Cosmetic panels cover a stove's hot side wall, and this part carries them and shields them from heat. Datum: the seam between the two middle panels at mid-height; y rearward, in mm.

- The panels are 431 high, of 1.2 mm sheet; their outer faces stand 36 off the wall.
- The wall has M4 threads at y −170 and 169, heights ±193.
- Middle panels are 16 deep. At the seam they hang by T-shaped hooks at heights ±155 (neck 14, head 24, the pair 6.4 across); their far edges are screwed at y ±125, heights ±193.
- Corner panels wrap to y −192 and 199 and are screwed there, 23 off the wall: at heights ±193, and at the rear also 0.
- A door latch fills the space from y −11 to the front, heights −60 to 90.
- Screws for panels are 4.8 mm sheet-metal screws.
- 1,500 a year.

One sheet can be bracket and heat shield at once if its middle stands off the wall. This is a hat section in 1.5 mm DC01, laser cut with six bends. Its feet lie on the wall, and the web's outer face is 20 mm out, just where panels 16 mm deep need it. Air rises behind the web through an 18.5 mm gap.

At front and rear the sheet turns outward to take the corner panels' screws. All panel screws bite in 3.7 mm pilot holes, so nothing is tapped.

Four of the bends lie between the front and rear wall holes and add up their errors, so these holes are 5.5 mm for M4 screws.

At the seam, two slots 7 × 25 mm each pass both panels' hooks, which then drop about 5 mm and catch. The panels lift off once their screws are out.

The latch's window runs from y −10 right through the front edge, heights −68 to 90, so the support can be fitted after the latch.

The part in CadQuery (millimetres):

```python
"""Right support. A hat section whose web stands off the wall as a heat shield and carries the panels.

The part's x = 0 is the wall's face; its y = 0 lies 2 mm behind the seam, so every y here is 2 less than from the seam.
"""

import math

import cadquery as cq

BOX_X = 267
PANEL_T, PANEL_X, PANEL_H, PANEL_FRONT, PANEL_BACK = 1.2, 303, 431, -194, 197
SEAM_Y = -2
SEAM_PITCH = 116
SEAM_GAP = 4
PANEL_W = SEAM_PITCH - SEAM_GAP
PANEL_DEPTH = 16
FOOT_SCREW = 11
RETURN_SCREW = 13
ENDS, ENDS_AND_MIDDLE, HANGERS, HANGER_NECK, HANGER_HEAD = (-193, 193), (-193, 0, 193), (-155, 155), 14, 24
SUPPORT_T, SUPPORT_WEB, SUPPORT_SCREWS = 1.5, 135, [(y, z) for y in (-172, 167) for z in ENDS]
LATCH_WINDOW = (-12, -68, 90)  # rear end, bottom, top
HANGER_PLAY = 0.3
PILOT, CLEAR = 3.7, 5.5  # holes for 4.8 mm sheet-metal screws and, with play, M4

web, reach = PANEL_X - PANEL_DEPTH - SUPPORT_T - BOX_X, PANEL_X - BOX_X - 4
front, back, a, b = PANEL_FRONT + PANEL_T, PANEL_BACK - PANEL_T, SEAM_Y - SUPPORT_WEB, SEAM_Y + SUPPORT_WEB
end, bottom, top = LATCH_WINDOW

# The hat section with sharp bends; the two skins of a 45 degree bend are shifted by miter
t = SUPPORT_T
miter = t * math.tan(math.radians(22.5))
wall_side = [
    (reach, back), (0, back), (0, b + web), (web, b),
    (web, a), (0, a - web), (0, front), (reach, front),
]
panel_side = [
    (reach, back - t), (t, back - t), (t, b + web + miter), (web + t, b + miter),
    (web + t, a - miter), (t, a - web - miter), (t, front + t), (reach, front + t),
]
support = cq.Workplane("XY").polyline(wall_side + panel_side[::-1]).close().extrude(PANEL_H / 2, both=True)

# Bends: inside radius t, outside radius 2 t
support = support.edges("|Z").filter(lambda e: round(e.Center().x, 4) in (t, web)).fillet(t)
support = support.edges("|Z").filter(lambda e: round(e.Center().x, 4) in (0, web + t)).fillet(2 * t)

window = (
    cq.Workplane("YZ")
    .center(end + front, (bottom + top) / 2)
    .rect(-2 * front, top - bottom)
    .extrude(reach)
    .edges("|X")
    .fillet(5)
)
support_screws = (
    cq.Workplane("YZ")
    .pushPoints(SUPPORT_SCREWS)
    .circle(CLEAR / 2)  # M4, with play for the four bends between them
    .extrude(reach)
)
foot_screws = (
    cq.Workplane("YZ")
    .pushPoints([(SEAM_Y + way * (SEAM_GAP / 2 + PANEL_W + FOOT_SCREW), z) for way in (-1, 1) for z in ENDS])
    .circle(PILOT / 2)
    .extrude(reach)
)
hangers = (
    cq.Workplane("YZ")
    .pushPoints([(SEAM_Y, z - HANGER_NECK / 2 + (HANGER_HEAD + 1) / 2) for z in HANGERS])
    .rect(SEAM_GAP + 2 * (PANEL_T + HANGER_PLAY), HANGER_HEAD + 1)
    .extrude(reach)
)
support = support.cut(window).cut(support_screws).cut(foot_screws).cut(hangers)

for y, heights in ((front, ENDS), (back, ENDS_AND_MIDDLE)):
    return_screws = (
        cq.Workplane("XZ", origin=(0, y, 0))
        .pushPoints([(PANEL_X - BOX_X - RETURN_SCREW, z) for z in heights])
        .circle(PILOT / 2)
        .extrude(2 * SUPPORT_T, both=True)
    )
    support = support.cut(return_screws)

result = support
```
